For an engineer designing the cover plate over the cable terminals of a three-pole fuse switch:

- Datum: centreline x, fuse middle y, base front edge z = 0. Poles at x = 0 and ±82.
- It fits a base with side walls 246 mm apart inside and 5 mm catch holes at y = -118.5, z = -15, and comes off with a screwdriver. The holes are cut off flat 1.8 mm in front of their middle, at z = -13.2, as a ledge for the catch. The side walls end at y = -124.5, and behind z = -25 at y = -127.5. Partitions at x = ±41 reach up to z = -2.5 under the plate.
- It hides jaws at y = -41.5 to -77.5 and M10 terminals at y = -109. Cables up to 300 mm² leave downwards; unused entries stay shut.
- Fuses, with ends at y = -37.5 and blade ends at y = -75, swing out about a pivot at y = -115, z = -26.5. Blades are 6 mm thick.
- The fuses hang in a hinged cover. Its hinge arms pass at x = ±114.5 to ±120.3. Shut, it reaches down to y = -90.5, and its three sealing posts, just left of the poles at y = -72 to -88, end at z = 30.5.
- It carries a 34 x 14 x 0.5 mm marker card and a 52 x 30 mm label.
- Fingers must not reach the jaws. Up to +55 °C.
- 12,000 a year.

The swinging fuse sets the edge of this plate. At z = 0 the body's end dips to y = -115 + √(77.5² - 26.5²) = -42.2, so the edge stands at y = -45 and slopes up behind it. In the same way the blade ends dip to y = -85, and their slots run on to y = -90. The slots are 7 to 8 mm wide, and walls 6 mm high beside them keep fingers further from the jaws.

Injection moulding in PA6-GF30 V0 gives insulation, springing catch arms and all small features in one shot. Slides form the end wall and the sides.

Score lines 0.7 mm deep in the end wall mark the cable entries. The fitter cuts out only those he needs, and the rest stay shut.

The marker card is bowed under two moulded tabs in a 1.4 mm deep pocket, with a notch for a fingernail. The plate is cut away at both sides for the hinge arms.

CAD program (CadQuery, mm):

```python
"""Lower shroud."""

import math

import cadquery as cq

HALF = 125
POLES = (-82, 0, 82)
WALL, THIN, PLAY, DRAFT = 2.5, 1.8, 0.3, 0.55
JAW_IN = 41.5
JAW_W = 36
JAW_Y = JAW_IN + JAW_W / 2
CU_W = 36
BASE_END = 127.5
RIM_END = 124.5
RIM_STEP = -25
INSIDE = HALF - 2
PARTITION_X = 41
BAY = 39.8
CATCH_Y = 118.5
CATCH_Z = -15
CATCH_LEDGE = 1.8
FIN_BACK = -91
ARM_X = (114.5, 120.3)
LOWER_END = 134.5
STEP = 5
STEP_Z = -19.5
SHROUD_BACK = -93
SPUR = 4
CHANNEL, CHANNEL_LIP, SHROUD_X = (25.5, 37.5), -31, 122.3
LOWER_EDGE = 45  # the lower shroud slopes back from the swinging fuses to here
GUARD_X, GUARD_END, GUARD_KNEE, GUARD_BACK, GRILLE = 17.5, 53, -28, -52, (23, 30.5)
BLADE_SLOT, SLOT_BACK = 3.5, -36
ENTRY_X, SCORE_X, OUTER_SCORE, SCORES = 20.5, 13.5, 108.5, [-24.5 - 10.5 * i for i in range(4)]
HOOD_TOP = 22.5
BLADE_SWEEP = 90  # the blade slots end here, 5 beyond the swinging blades
CARD_AT, CARD = (-96, -113.5), (34, 14, 0.5)
DIMPLE = (0, -116)
COVER_LOW = -90.5
SEAL = (-6.3, -76)


def rect(x0, x1, y0, y1):
    return [(x0, y0), (x1, y0), (x1, y1), (x0, y1)]


def drafted(plane, outline, amount, angle=DRAFT):
    """Extrudes a counterclockwise outline, narrowing it by the draft."""
    inset = abs(amount) * math.tan(math.radians(angle))
    up = cq.Vector(0, 0, 1)
    root = [cq.Vector(x, y) for x, y in outline]
    tip = []
    for i, point in enumerate(root):
        a = (point - root[i - 1]).normalized()
        b = (root[(i + 1) % len(root)] - point).normalized()
        tip.append(point + up.cross(a + b) * (inset / (1 + a.dot(b))) + up * amount)
    sides = [[root[i - 1], root[i], tip[i], tip[i - 1]] for i in range(len(root))]
    faces = [cq.Face.makeFromWires(cq.Wire.makePolygon(f, close=True)) for f in [root, tip] + sides]
    block = cq.Solid.makeSolid(cq.Shell.makeShell(faces))
    return cq.Workplane(obj=block.moved(cq.Location(plane)))


def wall(outline, root, tip, angle=DRAFT):
    """A drafted wall or pocket from z = root to z = tip."""
    return drafted(cq.Plane.named("XY", (0, 0, root)), outline, tip - root, angle)


def across(outline, x0, x1):
    """A side view (y, z), extruded from x0 to x1."""
    return cq.Workplane("YZ", origin=(x0, 0, 0)).polyline(outline).close().extrude(x1 - x0)


def post(place, d, root, tip, angle):
    """A round boss or hole, d across at the root."""
    height = abs(tip - root)
    way = cq.Vector(0, 0, 1 if tip > root else -1)
    cone = cq.Solid.makeCone(d / 2, d / 2 - height * math.tan(math.radians(angle)), height, cq.Vector(*place, root), way)
    return cq.Workplane(obj=cone)


def shroud_room(end):
    """The hollow behind a shroud's end wall, right half."""
    inner, tongue, low, high = HALF - THIN, SHROUD_X - 1, end - STEP - THIN, end - THIN
    x = CHANNEL[1] + 0.8
    side = [(x, RIM_END), (tongue, RIM_END), (tongue, BASE_END + 1), (inner, high), (x, high)]
    return (
        wall(rect(-5, tongue, RIM_END - 5, low), SHROUD_BACK, -WALL)
        .union(wall(rect(-5, CHANNEL[0] - 0.8, RIM_END, high), SHROUD_BACK, STEP_Z - WALL))
        .union(wall(side, SHROUD_BACK, STEP_Z - WALL))
    )


def entry_slits(end):
    """Vent slits of the three cable entries, and one more outside them on each side."""
    inner = [(p + s * SCORE_X, end - 2) for p in POLES for s in (1, -1)]
    outer = [(OUTER_SCORE, end - 2), (-OUTER_SCORE, end - 2)]
    slits = cq.Workplane(origin=(0, 0, -73)).pushPoints(inner).box(1.8, 4, 13)
    return slits.union(cq.Workplane(origin=(0, 0, -74)).pushPoints(outer).box(1.8, 4, 13))


def guard_face(edge):
    return [(edge, 0), (BAY + 0.25, GUARD_KNEE), (BAY, GUARD_BACK)]


def jaw_guard(edge):
    """A shield between jaw and fuse, and on each side a grille for the draught along the pole."""
    room = across(
        [(max(edge + 1.2, JAW_IN + 0.7), -WALL), (JAW_IN - 0.2, -31), (JAW_IN - 0.45, GUARD_BACK), (JAW_Y, GUARD_BACK), (JAW_Y, -WALL)],
        -GUARD_X, GUARD_X,
    ).intersect(wall(rect(THIN - GUARD_X, GUARD_X - THIN, 0, JAW_Y), GUARD_BACK, -WALL))
    guard = (
        across(guard_face(edge) + [(JAW_Y, GUARD_BACK), (JAW_Y, 0)], -CU_W, CU_W)
        .intersect(wall(rect(-GUARD_X, GUARD_X, 0, GUARD_END), 0, GUARD_BACK))
        .cut(room)
    )
    for x in (s * x for x in GRILLE for s in (1, -1)):
        guard = guard.union(wall(rect(x - 1.1, x + 1.1, edge, GUARD_END), -WALL, GUARD_BACK))
    return guard


def shroud(end, edge):
    """Front plate, end wall with cable entries, rims, jaw guards and catches."""
    rim, step, barb = RIM_END + PLAY, end - STEP, CATCH_Z + CATCH_LEDGE - 0.15
    part = across(
        [(rim, 0), (step - PLAY, 0), (step, STEP_Z), (end, STEP_Z), (end, SHROUD_BACK), (BASE_END + PLAY, SHROUD_BACK),
         (BASE_END + PLAY, RIM_STEP + PLAY), (rim, RIM_STEP + PLAY)],
        0, HALF,
    )
    part = part.union(across(rect(rim, BASE_END + 1, FIN_BACK, 0), 0, SHROUD_X))  # tongue inside the base wall
    part = part.cut(shroud_room(end))
    slot_x, slot_y = ARM_X[0] - 0.5, -COVER_LOW + WALL  # the cover's arms pass beside the plate
    plate = [(0, edge), (slot_x, edge), (slot_x, slot_y), (SHROUD_X, slot_y), (SHROUD_X, rim), (0, rim)]
    part = part.union(wall(plate, 0, -WALL, angle=0))
    part = part.union(wall(rect(SHROUD_X - 1.6, SHROUD_X, CATCH_Y - 3.5, CATCH_Y + 3.5), -WALL, CATCH_Z - 4))  # catch arm and barb
    part = part.union(
        cq.Workplane("XZ", origin=(0, CATCH_Y, 0))
        .polyline([(SHROUD_X - 0.4, CATCH_Z - 3.5), (INSIDE + 0.6, CATCH_Z + 0.6), (INSIDE + 0.6, barb), (SHROUD_X - 0.4, barb)])
        .close()
        .extrude(1.5, both=True)
    )
    a, b = CHANNEL  # T-slot and socket for a terminal cover
    part = part.cut(drafted(cq.Plane.named("XZ", (0, end, 0)), rect(a + 1.9, b - 1.9, SHROUD_BACK + WALL, 0), STEP, 1))
    part = part.cut(wall(rect(a, b, step, end - 1.2), STEP_Z, CHANNEL_LIP))
    part = part.cut(wall(rect(112.5, 119.5, step, step + 2.2), STEP_Z, STEP_Z - WALL, 0))
    spur = rect(-67 - 3.5, -67 + 3.5, a + 0.6 - 1.1, a + 0.6 + 1.1)
    part = part.union(drafted(cq.Plane.named("ZX", (0, end, 0)), spur, SPUR, 4))
    part = part.mirror("YZ", (0, 0, 0), union=True)

    guard = jaw_guard(edge)
    for p in POLES:
        part = part.union(guard.translate((p, 0, 0)))

    # score lines, along which the cable entries are cut out
    upright = [(p + x, (STEP_Z + SHROUD_BACK) / 2) for p in POLES for x in (-ENTRY_X, -SCORE_X, SCORE_X, ENTRY_X)]
    level = [(p, z) for p in POLES for z in SCORES]
    outer = [(s * OUTER_SCORE, -59) for s in (1, -1)]
    short = [(s * x, -84) for s in (1, -1) for x in (112.5, 116.5, 120.5)]
    for places, width, height in (
        (upright, 1, STEP_Z - SHROUD_BACK),
        (level, 19, 1.2),
        (outer, 1, 68),
        (short, 1, 14),
    ):
        part = part.cut(cq.Workplane("XZ", origin=(0, end, 0)).pushPoints(places).rect(width, height).extrude(0.7))
    notches = [(p + x, end - STEP / 2) for p in POLES for x in (-ENTRY_X, ENTRY_X)]
    part = part.cut(cq.Workplane(origin=(0, 0, STEP_Z)).pushPoints(notches).box(1, STEP, 1.4))
    return part.cut(entry_slits(end))


def card_windows():
    """Openings behind the two tabs that keep the marker card."""
    return (
        cq.Workplane(origin=(0, 0, -WALL))
        .pushPoints([(CARD_AT[0], CARD_AT[1] + s * (CARD[1] / 2 - 0.5)) for s in (1, -1)])
        .box(22, 1.6, 2 * (WALL - 0.8))
    )


def make_lower_shroud():
    turned = shroud(LOWER_END, LOWER_EDGE)
    for p in POLES:  # finger guards beside the blade slots
        turned = turned.union(wall(rect(p - BLADE_SLOT - WALL, p + BLADE_SLOT + WALL, LOWER_EDGE + 3, BLADE_SWEEP - 3), 0, 6))
    for x in (-PARTITION_X, PARTITION_X):  # tabs over the partitions, one of which takes the gate
        turned = turned.union(wall(rect(x - 2.2, x + 2.2, BAY, LOWER_EDGE), 0, -WALL, angle=0))
    for p in POLES:  # a slot for each fuse blade
        turned = turned.cut(wall(rect(p - BLADE_SLOT, p + BLADE_SLOT, BAY - 2, BLADE_SWEEP), SLOT_BACK, HOOD_TOP, angle=-DRAFT))

    lower = turned.rotate((0, 0, 0), (0, 0, 1), 180)
    # ribbed lugs behind the cover's posts
    lug = wall([(-4, -6), (2, -6), (2, 4), (0, 6), (-4, 6), (-4, 3.5), (-0.5, 3.5), (-0.5, 1), (-4, 1), (-4, -1), (-0.5, -1), (-0.5, -3.5), (-4, -3.5)], 0, 20)
    for p in POLES:
        lower = lower.union(lug.translate((p + SEAL[0], -80, 0)))

    # card pocket
    pocket = cq.Workplane(origin=(*CARD_AT, 0)).rect(CARD[0] + 2 * PLAY, CARD[1] + 2 * PLAY).extrude(-1.4)
    tabs = (
        cq.Workplane(origin=(*CARD_AT, 0))
        .pushPoints([(0, -(CARD[1] - 1) / 2), (0, (CARD[1] - 1) / 2)])
        .rect(22, 1.6)
        .extrude(-1.4)
    )
    lower = lower.cut(pocket.cut(tabs)).cut(card_windows())
    lower = lower.cut(wall(rect(-SHROUD_X, SHROUD_X, -RIM_END - 1, -RIM_END - PLAY), 0, -0.4, 0))
    lower = lower.cut(cq.Workplane(origin=(CARD_AT[0] + CARD[0] / 2, CARD_AT[1], 0)).circle(1.5).extrude(-1.4))  # nail notch
    lower = lower.cut(post(DIMPLE, 9, 0, -0.8, 70))  # dimple with its pip
    return lower.union(post(DIMPLE, 2.5, -0.8, -0.1, 15))


result = make_lower_shroud()
```
